- Job: the lowest side member of a desk case. It ties two corner posts and passes the case's weight to a base that stands further in than the posts.
- Datum: outer lower edge, middle of the length.
- Posts: 400 mm apart, mortised for tenons 24 high x 9 thick x 24 long, centred 22 up and 11 in.
- Side panel above: its 6 mm edge is centred 9.5 in and reaches down to 35.5 up. It is loose, and has a 6.2 mm notch at mid-length by which it can be kept central.
- Cupboard floor: 12 mm thick, starts 36 in, top face 45 up.
- Base board: from 36 to 54 in, its top at height 0. Two 4 mm screws come up through it, 120 either side of the middle, and enter 21 mm.
- Load: up to 420 N at the front post when someone leans on the open desk.
- Heated rooms; 240 a year.

The posts hang outside the base, so the rail has to carry their load inward. I make it an L in one piece of teak: a 36 x 45 mm rail with a ledge 18 wide and 33 high along its inner foot. The ledge stands on the base board and the 12 mm floor lies on it, flush with the rail's top. Being one piece, it has no glue line between rail and ledge.

If one tenon took the whole 420 N, its 199 mm² would see 1.5 x 420 / 199 = 3.2 MPa of shear, which teak bears. The tenons have round edges to fill routed mortises.

The top has a groove 6.2 wide and 10 deep for the panel. At its middle a 6 mm hole goes 20 mm below the groove's floor for a dowel that stands up into the panel's notch. Two 2.8 mm pilot holes, 22 deep, take the base screws.

The model, in FreeCAD:

```python
"""Side bottom rail."""

import FreeCAD as App
import Part
from FreeCAD import Vector

DEPTH = 472
POST = 36
BASE_H = 75
RAIL_H = 45
REACH = DEPTH - 2 * POST
FIT, TENON, CHEEK, GROOVE, PANEL_T = 0.2, 9, 6.5, 10, 6
SHOULDER = 10
INNER_SHOULDER = 11
SIDE_TENON = 24
LINE, PANEL_LINE = CHEEK + TENON / 2, CHEEK + PANEL_T / 2  # from an outer face to the middle of mortises and of grooves
TENON_W = RAIL_H - SHOULDER - INNER_SHOULDER
TENON_Z = SHOULDER + TENON_W / 2
CENTRE_D, CENTRE_L, CENTRE_UP = 6, 25, 5  # a dowel in the bottom rail's groove stands in a notch of a wide panel and keeps it centred
FLOOR_T = 12
BASE_T = 18
FOOT_H = 41
LEDGE_H = RAIL_H - FLOOR_T  # ledges on the bottom rails stand on the base and carry the floor
BASE_SCREW_L = 55
BASE_PILOT = 2.8
BASE_PILOT_L = FOOT_H + BASE_SCREW_L - BASE_H + 1
SIDE_SCREWS = (-120, 120)


def tenons(middle, width, overall, thick=TENON):
    """A tenon at each end of a member; its round edges fill the ends of the mortise."""
    start = middle - Vector(overall / 2, 0, 0)
    r = thick / 2
    h = width / 2 - r
    a = start + Vector(0, r, -h)
    b = start + Vector(0, r, h)
    c = start + Vector(0, -r, h)
    d = start + Vector(0, -r, -h)
    outline = Part.Wire([
        Part.LineSegment(a, b).toShape(),
        Part.Arc(b, start + Vector(0, 0, width / 2), c).toShape(),
        Part.LineSegment(c, d).toShape(),
        Part.Arc(d, start - Vector(0, 0, width / 2), a).toShape(),
    ])
    return Part.Face(outline).extrude(Vector(overall, 0, 0))


rail = Part.makeBox(REACH, POST, RAIL_H, Vector(-REACH / 2, 0, 0))
rail = rail.fuse(tenons(Vector(0, LINE, TENON_Z), TENON_W, REACH + 2 * SIDE_TENON))

groove_w = PANEL_T + FIT
groove = Part.makeBox(REACH, groove_w, GROOVE, Vector(-REACH / 2, PANEL_LINE - groove_w / 2, RAIL_H - GROOVE))
centre_depth = GROOVE + CENTRE_L - CENTRE_UP
centre_hole = Part.makeCylinder(CENTRE_D / 2, centre_depth, Vector(0, PANEL_LINE, RAIL_H - centre_depth))
rail = rail.cut(groove).cut(centre_hole)

ledge = Part.makeBox(REACH, BASE_T, LEDGE_H, Vector(-REACH / 2, POST, 0))

result = rail.fuse(ledge)
for x in SIDE_SCREWS:
    result = result.cut(Part.makeCylinder(BASE_PILOT / 2, BASE_PILOT_L, Vector(x, POST + BASE_T / 2, 0)))
result = result.removeSplitter()

Part.show(result)
```
